The rotary pedestal of a wafer stage is built on the bench on one plate, then bolted to the slide from above. Positions are x right and y back from the rotary axis.

- Slide below: M4 threads at x = -97 and 102.5, y = -71 and 133.5. Two 3 mm pins stand 5 mm high at (-70, -62) and (80, 100); their distance varies slightly.
- Post: 60 mm foot with a 19.96 x 4 mm pilot and four M5 threads on a 48 mm circle, at 45°. A hub hides the foot from above.
- Drive block: M4 screws at (16, -64), (38, -64), (74, 23); 3 mm pins at (74, 10), (27, -64).
- M4 studs and screws: cover (±88, -54); spring (-75.6, -43.8); harness at y = 119.5, x = -68, -25, 25, 87.
- Loads: 20 N m tilts the post. The drive pushes its block 520 N along y, and the post as hard the other way.
- 150 a year.

Everything on the pedestal takes its position from this plate, so it is milled from 6061-T6, with the post's bore and all round pin holes made in one set-up.

The post is screwed on from below, because the hub hides its foot. The M5 heads are 5 mm high and must not touch the slide, so they sink 5.5 mm. In a 10 mm plate that leaves 4.5 mm under each head.

The drive's 520 N enters at the block's pins and returns through the post's 20 mm bore. The two pushes cancel within the plate, and their turning moment goes on to the slide's two pins.

On the slide, one pin fits a round hole. The other enters a slot 3.03 mm wide that points at the first. It takes up ±0.5 mm of their distance and still stops the plate from turning.

The outline, 209.5 x 214.5 mm with R5 corners, takes in all the fixing points. Threads for the parts on top go right through. The plate is anodised black.

The part in FreeCAD (millimetres):

```python
"""Theta plate."""

import FreeCAD as App
import Part
from FreeCAD import Vector
from math import cos, radians, sin

THETA_POSE = 5.7
THETA_PLATE_Z = 83.5
PEDESTAL_Z = 93.5
SLIP = 0.03
LEAD_IN = 0.5
DOWEL_D, DOWEL_L, DOWEL_TIGHT = 3, 10, 2.98  # ISO 2338 m6
DOWEL_DEPTH, DOWEL_SLOT_W, DOWEL_FLOAT = DOWEL_L / 2 + 0.5, DOWEL_D + SLIP, 1
TOP_L = 277
THETA_X0, THETA_X1, THETA_Y0, THETA_Y1 = -102, 107.5, -76, TOP_L / 2
THETA_PLATE_T, THETA_CORNER = PEDESTAL_Z - THETA_PLATE_Z, 5
THETA_PLATE_SCREWS = [(x, y) for x in (THETA_X0 + THETA_CORNER, THETA_X1 - THETA_CORNER)
                      for y in (THETA_Y0 + THETA_CORNER, THETA_Y1 - THETA_CORNER)]
THETA_PLATE_DOWELS = [(-70, -62), (80, 100)]
STANDOFFS = [(-88, -54), (88, -54)]
POST_CIRCLE = 48
POST_PILOT_D = 20
DRIVE_SCREWS, DRIVE_DOWELS = [(16, -64), (38, -64), (74, 23)], [(74, 10), (27, -64)]  # the first dowel takes the drive's thrust
SPRING_R = 44
SPRING_L = 80
STAY_SCREWS = [(x, 119.5) for x in (-68, -25, 25, 87)]
CLEARANCE = {4: 4.5, 5: 5.5}
COUNTERBORE = {4: 8, 5: 9.5}
M4_SINK = 4.2
M5_SINK = 5.5
Z = Vector(0, 0, 1)


def on(z, places):
    return [Vector(x, y, z) for x, y in places]


def circle(d, n, start=0):
    return [(d / 2 * cos(radians(start + 360 * i / n)), d / 2 * sin(radians(start + 360 * i / n))) for i in range(n)]


def drill(places, way, d, depth):
    return [Part.makeCylinder(d / 2, depth, p, way) for p in places]


def clear(places, way, size, depth, sink):
    """Clearance holes for a screw size, counterbored by sink."""
    return drill(places, way, CLEARANCE[size], depth) + drill(places, way, COUNTERBORE[size], sink)


def bore(place, way, d, depth):
    """A seat with its lead-in."""
    return drill([place], way, d, depth) + [Part.makeCone(d / 2 + LEAD_IN, d / 2, LEAD_IN, place, way)]


def dowel_holes(places, way, d=DOWEL_D):
    """Blind reamed holes; the drill goes deeper than the reamer."""
    return drill(places, way, d, DOWEL_DEPTH) + drill(places, way, DOWEL_D - 0.2, DOWEL_DEPTH + 1)


def dowel_slot(pair, way):
    """A blind slot for the second dowel of a pair. It points at the first, and takes up the scatter of their distance."""
    first, second = pair
    along = (first - second).normalize()
    end = along * (DOWEL_SLOT_W / 2)
    side = way.cross(along) * (DOWEL_SLOT_W / 2)
    a = second + along * (DOWEL_FLOAT / 2)
    b = second - along * (DOWEL_FLOAT / 2)
    curves = [
        Part.LineSegment(b - side, a - side),
        Part.Arc(a - side, a + end, a + side),
        Part.LineSegment(a + side, b + side),
        Part.Arc(b + side, b - end, b - side),
    ]
    slot = Part.Face(Part.Wire([c.toShape() for c in curves]))
    return [slot.extrude(way * DOWEL_DEPTH)]


ARM_POST = App.Rotation(Z, THETA_POSE).multVec(Vector(0, -SPRING_R, 0))
PLATE_POST = (ARM_POST.x - SPRING_L, ARM_POST.y)

t = THETA_PLATE_T
plate = Part.makeBox(THETA_X1 - THETA_X0, THETA_Y1 - THETA_Y0, t, Vector(THETA_X0, THETA_Y0, 0))
plate = plate.makeFillet(THETA_CORNER, [e for e in plate.Edges if e.BoundBox.ZLength > t / 2])

holes = clear(on(t, THETA_PLATE_SCREWS), -Z, 4, t, M4_SINK)
holes += drill(on(0, THETA_PLATE_DOWELS[:1]), Z, DOWEL_D, t)
holes += dowel_slot(on(0, THETA_PLATE_DOWELS), Z)
holes += bore(Vector(0, 0, t), -Z, POST_PILOT_D, t)
holes += clear(on(0, circle(POST_CIRCLE, 4, 45)), Z, 5, t, M5_SINK)
holes += drill(on(t, [*DRIVE_SCREWS, *STANDOFFS, *STAY_SCREWS, PLATE_POST]), -Z, 4, t)  # tapped M4
holes += dowel_holes(on(t, DRIVE_DOWELS), -Z, DOWEL_TIGHT)

result = plate.cut(holes).removeSplitter()
Part.show(result)
```
